- The turning body of a desktop robot arm, carrying the shoulder servo. One per arm, 150 a year.
- Datum: turning axis, z = 0 on the base's rim, front at −x.
- The rim is 60 across, with a ring 1.2 high from radius 24.6 to 26.2.
- Drive from below: a servo horn 22 long with a 7 mm hub and arms 1.5 thick, top face at z = 1.6, screw holes 14.4 apart. Its centre screw goes in from above.
- Shoulder axis: along y at x = −20.5, z = 62. Servo case 22.6 × 12, tab face at y = −14.7, shaft toward +y.
- The upper arm turns beyond y = −6.
- A cover closes the outer side at y = −23.
- Two lead couplings, 10.4 × 4 and 23 long, are housed inside. Plugs of 7.8 × 2.6 must pass down into the base.
- Loads: 83 N mm static at the shoulder, 180 at stall; 100 N mm overturning at the rim.

This piece is a bearing, a servo mount and a lead duct in one. It is printed in PLA with the disc down: the running face comes smooth off the bed, and mainly the overhanging head needs support.

The 62 × 3.2 mm disc lies on the rim. Its groove leaves 0.2 mm outside the ring and 0.3 mm inside. The horn sits 1.6 mm deep, which would leave only 1.6 mm of disc for its screws, so a rib raises the material to 8 mm there.

A hollow upright, blended into the disc by a buttress, leans forward to a head of 14 mm radius. The servo lies in the head at a 43° slope, its tabs screwed to the seat. The inner face is at y = −6.5, half a millimetre from the upper arm.

The couplings stand in a nest 23.4 mm high, whose floor and roof keep plug and socket together. A 5 × 8.8 mm chute beside it passes the plugs.

CAD program (CadQuery, mm):

```python
"""Turret."""

import math
import cadquery as cq

SERVO_L, SERVO_W, SERVO_END = 22.6, 12, 6
SERVO_MID = SERVO_L / 2 - SERVO_END
CASE_TOP = 4.1
DOME_TOP = 7.7
DOME_D, IDLER_D, IDLER_X = 11.6, 5.6, 6
TAB_T = 2.5
TAB_PITCH = 27.6
TAB_HOLES = [(SERVO_MID - TAB_PITCH / 2, 0), (SERVO_MID + TAB_PITCH / 2, 0)]
CORE_D = 1.2
HORN_T = 1.5
HORN_HUB_D = 7
HORN_SPAN, HORN_ROOT, HORN_TIP, HORN_HOLES = 32, 5.6, 4, (5.2, 7.2, 9.2, 11.2, 13.2)  # the double-arm horn as supplied
HORN_REACH = 11
HORN_HOLE = HORN_HOLES[1]
PLUG = (14, 7.8, 2.6)
COUPLER = (17, 10.4, 4)
COUPLER_DEPTH = 8
COUPLING_L = COUPLER[0] - COUPLER_DEPTH + PLUG[0]
POCKET_PLAY, HORN_PLAY, SNIP_PLAY, RUN_GAP, LEAD_IN = 0.2, 0.1, 0.4, 0.3, 0.4
SMALL_PILOT = 1.6
SMALL_L = 8
STUB_L = 6
WELL_D, HORN_PILOT = 5, STUB_L - HORN_T + 0.7  # the way to a horn's centre screw; depth of the pilots for the screws in its arms
RING_IN = 24.6
RING_OUT = 26.2
RACE_DEPTH = 1.6
DISC_D = 62
DISC_T = 3.2
DISC_EDGE = 1
BUTTRESS_BLEND = 4
HORN_SEAT, RIB_W, RIB_TOP = 1.6, 7.4, 8
PAD_AT, PAD_D, PAD_H = (-14, 5), 14, 0.8
SHOULDER_X, SHOULDER_H, HEAD_R = -20.5, 62, 14
CHEEK_IN = -6.5
CHEEK_OUT = -23
CHEEK_WALL = 1.5
COLLAR_R, COLLAR_T, COLUMN_WALL, LIP_SPAN = 14.7, 4.6, 2.5, (6, 28)
CHEEK_FOOT, KNEE_FRONT, KNEE_REAR = (-17, 11), (-11.2, 37.5), (17.6, 43)
COLUMN = [(0, -28.8, -18), (12, -27.2, -16.3), (26, -25, -14.2), (40, -23, -11.5), (54, -21, -11)]  # height, nose, front at the cover
GUSSET_GAP = [(CHEEK_OUT, 29), (CHEEK_OUT, 41), (CHEEK_OUT + 4, 43)]
COVER_SCREWS = [(-6, 35), (11.5, 36)]
BOSS_D = 6
SERVO_SLOPE, SHOULDER_TABS = 43, -14.7
CHUTE_X, CHUTE_W, INLET_X, INLET_W, INLET_D = -4.4, 5, -4.5, 17, 5
NEST_X, NEST_Y, NEST_FACE, NEST_WALL, NEST_SLOT = 4, -17.6, -20.7, 1.6, 1.5  # the seat of the two extension couplings
NEST_PITCH, NEST_H = COUPLER[2] + POCKET_PLAY, COUPLING_L + 2 * POCKET_PLAY
NEST_TOP = DISC_T + NEST_H + NEST_WALL
NEST_W, NEST_LANES = 2 * NEST_PITCH + POCKET_PLAY, (NEST_X - NEST_PITCH / 2, NEST_X + NEST_PITCH / 2)


def polar(r, angle):
    return cq.Vector(r * math.cos(math.radians(angle)), r * math.sin(math.radians(angle)))


def heading(v):
    return math.degrees(math.atan2(v.y, v.x))


def tangent(point, centre, r, side):
    """Where a line from the point touches the circle."""
    way = cq.Vector(point) - cq.Vector(centre)
    return cq.Vector(centre) + polar(r, heading(way) + side * math.degrees(math.acos(r / way.Length)))


def horn_outline(reach, play=0.0):
    """The supplied horn's hub and tapered arms, cut off square at the reach."""
    end, root, tip = (HORN_SPAN - HORN_TIP) / 2, HORN_ROOT / 2 + play, HORN_TIP / 2 + play
    return (
        cq.Sketch()
        .polygon([(-end, -tip), (0, -root), (end, -tip), (end, tip), (0, root), (-end, tip), (-end, -tip)])
        .circle(HORN_HUB_D / 2 + play)
        .rect(2 * reach, HORN_SPAN, mode="i")
        .clean()
    )


def pilot_holes(workplane, points, depth=SMALL_L - TAB_T + 1):
    """For the 2 mm self-tapping screws, with a lead-in."""
    r = SMALL_PILOT / 2
    pilot = (
        cq.Workplane("XZ")
        .polyline([(0, 0), (r + 0.3, 0), (r, -0.3), (r, -depth), (0, -depth)])
        .close()
        .revolve(360, (0, 0, 0), (0, 1, 0))
        .val()
    )
    return workplane.pushPoints(points).eachpoint(lambda loc: pilot.moved(loc), True)


def cheek_outline(inset=0.0):
    """The side view of the upright and its cover."""
    head = (SHOULDER_X, SHOULDER_H)
    over, under = tangent(KNEE_REAR, head, HEAD_R, 1), tangent(KNEE_FRONT, head, HEAD_R, -1)
    wire = (
        cq.Workplane()
        .moveTo(under.x, under.y)
        .lineTo(*KNEE_FRONT)
        .lineTo(CHEEK_FOOT[0], 0)
        .lineTo(CHEEK_FOOT[1], 0)
        .lineTo(*KNEE_REAR)
        .lineTo(over.x, over.y)
        .threePointArc(cq.Vector(head) + polar(HEAD_R, 135), under)
        .close()
        .val()
    )
    face = cq.Face.makeFromWires(wire)
    for knee, r in ((KNEE_REAR, 12), (KNEE_FRONT, 2)):
        corner = min(face.Vertices(), key=lambda v: (v.Center() - cq.Vector(knee)).Length)
        face = face.fillet2D(r, [corner])
    wire = face.outerWire()
    if inset:
        wire = wire.offset2D(-inset, "arc")[0]
    return cq.Sketch().face(wire)


def cheek_room():
    """The hollow between upright and cover, less the bosses of the cover's screws."""
    return (
        cheek_outline(CHEEK_WALL)
        .push(COVER_SCREWS)
        .circle(BOSS_D / 2, mode="s")
        .reset()
        .push([(x + side * BOSS_D / 2, z) for (x, z), side in zip(COVER_SCREWS, (-1, 1))])
        .rect(BOSS_D, BOSS_D, mode="s")
        .reset()
        .rect(DISC_D, 2 * DISC_T, mode="s")
    )


def column_section(z, nose, front):
    """The buttress that leads the upright into the disc."""
    inner, outer = CHEEK_IN - 0.2, CHEEK_OUT - 1
    return (
        cq.Workplane(origin=(0, 0, z))
        .spline([(front + 1, outer), (nose, inner - 5), (nose + 5, inner)], tangents=[(-1, 1), (1, 0)])
        .lineTo(-5, inner)
        .lineTo(-5, outer)
        .close()
        .val()
    )


def across(y):
    """A side view, seen from the cover."""
    return cq.Workplane("XZ", origin=(0, y, 0))


def shoulder_plane(y):
    """The shoulder servo's own axes, at this distance along its shaft."""
    way = polar(1, -SERVO_SLOPE)
    return cq.Plane((SHOULDER_X, y, SHOULDER_H), (way.x, 0, way.y), (0, 1, 0))


# the buttress, blended into the disc and cut flush with its rim
turret = cq.Workplane(obj=cq.Solid.makeLoft([column_section(*row) for row in COLUMN]))
turret = turret.union(cq.Workplane().circle(DISC_D).extrude(DISC_T))
turret = (
    turret.edges()
    .filter(lambda e: abs(e.Center().z - DISC_T) < 0.01 and e.geomType() != "CIRCLE")
    .fillet(BUTTRESS_BLEND)
)
turret = turret.intersect(cq.Workplane().circle(DISC_D / 2).extrude(SHOULDER_H))
rim = turret.faces("%CYLINDER").sort(lambda f: f.Area())[-1]
turret = rim.edges().filter(lambda e: e.BoundingBox().zmin > 1).fillet(DISC_EDGE)
turret = turret.union(cq.Solid.makeCone(PAD_D / 2, PAD_D / 2 - PAD_H, PAD_H, cq.Vector(*PAD_AT, DISC_T)))

# behind the upright, for the horn's screws
rib = cq.Workplane().slot2D(2 * HORN_HOLE + RIB_W, RIB_W, 90).extrude(RIB_TOP).faces(">Z").edges().fillet(0.8)
cheek = (
    across(CHEEK_IN)
    .placeSketch(cheek_outline())
    .extrude(CHEEK_IN - CHEEK_OUT)
    .faces(">Y")
    .edges()
    .filter(lambda e: e.Center().z > 1)
    .fillet(1.2)
)
collar = (
    across(CHEEK_OUT)
    .moveTo(SHOULDER_X, SHOULDER_H)
    .circle(COLLAR_R)
    .extrude(-COLLAR_T)
    .edges("%CIRCLE")
    .chamfer(1)
)
turret = turret.union(rib).union(cheek).union(collar)
turret = turret.cut(
    cq.Workplane("YZ", origin=(SHOULDER_X - 1, 0, 0))
    .polyline(GUSSET_GAP)
    .close()
    .extrude(KNEE_FRONT[0] - SHOULDER_X + 2)
)

# the face for the cover, whose foot is let into the disc
turret = turret.cut(
    cq.Workplane(origin=(CHEEK_FOOT[1] + 2 * POCKET_PLAY - DISC_D, CHEEK_OUT - DISC_D, 0))
    .box(DISC_D, DISC_D, SHOULDER_H, centered=False)
)

# room for the servo's tabs and the leads; they come in at the top and go down through the disc
turret = turret.cut(across(SHOULDER_TABS).placeSketch(cheek_room()).extrude(SHOULDER_TABS - CHEEK_OUT))
turret = turret.cut(
    across(SHOULDER_TABS)
    .placeSketch(cheek_room().rect(DISC_D, 2 * LIP_SPAN[1], mode="i"))
    .extrude(SHOULDER_TABS - CHEEK_IN + COLUMN_WALL)
)

# nest of the two extension couplings: its floor and roof keep plug and socket together, and their leads lie in slots
nest = (
    cheek_room()
    .push([(NEST_X - NEST_W / 2 - NEST_WALL + DISC_D / 2, (DISC_T + NEST_TOP) / 2)])
    .rect(DISC_D, NEST_H + NEST_WALL, mode="i")
    .reset()
)
turret = turret.union(across(NEST_FACE).placeSketch(nest).extrude(NEST_FACE - CHEEK_IN + COLUMN_WALL))
half = [
    (NEST_W / 2 + LEAD_IN, NEST_FACE),
    (NEST_W / 2, NEST_FACE + LEAD_IN),
    (NEST_W / 2, NEST_Y + COUPLER[1] / 2 + POCKET_PLAY),
]
turret = turret.cut(
    cq.Workplane(origin=(NEST_X, 0, DISC_T))
    .polyline(half + [(-x, y) for x, y in half[::-1]])
    .close()
    .extrude(NEST_H)
)
turret = turret.cut(
    cq.Workplane()
    .pushPoints([(x, (NEST_Y + 2 * CORE_D + CHEEK_OUT) / 2) for x in NEST_LANES])
    .rect(NEST_SLOT, NEST_Y + 2 * CORE_D - CHEEK_OUT)
    .extrude(NEST_TOP)
)

# the chute passes the plugs, and a gap leads from it to the slots
chute = cq.Workplane(origin=(CHUTE_X - CHUTE_W / 2, CHEEK_OUT, 0))
gap_l = NEST_LANES[1] + NEST_SLOT / 2 - CHUTE_X + CHUTE_W / 2
turret = turret.cut(chute.box(CHUTE_W, PLUG[1] + 1, DISC_T, centered=False))
turret = turret.cut(chute.box(gap_l, NEST_FACE - CHEEK_OUT, DISC_T, centered=False))
turret = turret.cut(
    cq.Workplane(shoulder_plane(CHEEK_OUT))
    .moveTo(INLET_X, -SERVO_W / 2 - 0.5 - HEAD_R / 2)
    .rect(INLET_W, HEAD_R)
    .extrude(INLET_D)
)

# seat of the shoulder servo
plane = shoulder_plane(SHOULDER_TABS)
seat = cq.Workplane(plane)
facing = cq.Workplane(cq.Plane(plane.origin, plane.xDir, plane.zDir * -1))  # the side that the servo comes from
mouth = POCKET_PLAY + LEAD_IN
turret = (
    turret.cut(
        seat.moveTo(SERVO_MID, 0)
        .rect(SERVO_L + 2 * POCKET_PLAY, SERVO_W + 2 * POCKET_PLAY)
        .extrude(CASE_TOP + RUN_GAP)
    )
    .cut(seat.circle(DOME_D / 2 + POCKET_PLAY).extrude(DOME_TOP + 1))
    .cut(seat.moveTo(IDLER_X, 0).circle(IDLER_D / 2 + POCKET_PLAY).extrude(DOME_TOP + 1))
    .cut(seat.moveTo(SERVO_MID, 0).rect(SERVO_L + 2 * mouth, SERVO_W + 2 * mouth).extrude(LEAD_IN, taper=45))
    .cut(pilot_holes(facing, TAB_HOLES))
    .cut(pilot_holes(across(CHEEK_OUT), COVER_SCREWS))
)

# horn under the disc, and the groove for the drum's ring
under = cq.Workplane(cq.Plane((0, 0, 0), (0, 1, 0), (0, 0, -1)))
hub_r = HORN_HUB_D / 2 + HORN_PLAY
turret = (
    turret.cut(under.placeSketch(horn_outline(HORN_REACH + SNIP_PLAY, HORN_PLAY)).extrude(-HORN_SEAT))
    .cut(cq.Solid.makeCone(hub_r + LEAD_IN, hub_r, LEAD_IN))
    .cut(cq.Workplane().circle(WELL_D / 2).extrude(RIB_TOP))
    .cut(pilot_holes(under.workplane(offset=-HORN_SEAT), [(-HORN_HOLE, 0), (HORN_HOLE, 0)], HORN_PILOT))
)
inner, outer = RING_IN - RUN_GAP, RING_OUT + POCKET_PLAY
turret = turret.cut(
    cq.Workplane("XZ")
    .polyline([(inner, 0), (outer + RUN_GAP, 0), (outer, RUN_GAP), (outer, RACE_DEPTH), (inner, RACE_DEPTH)])
    .close()
    .revolve(360, (0, 0, 0), (0, 1, 0))
)

result = turret
```
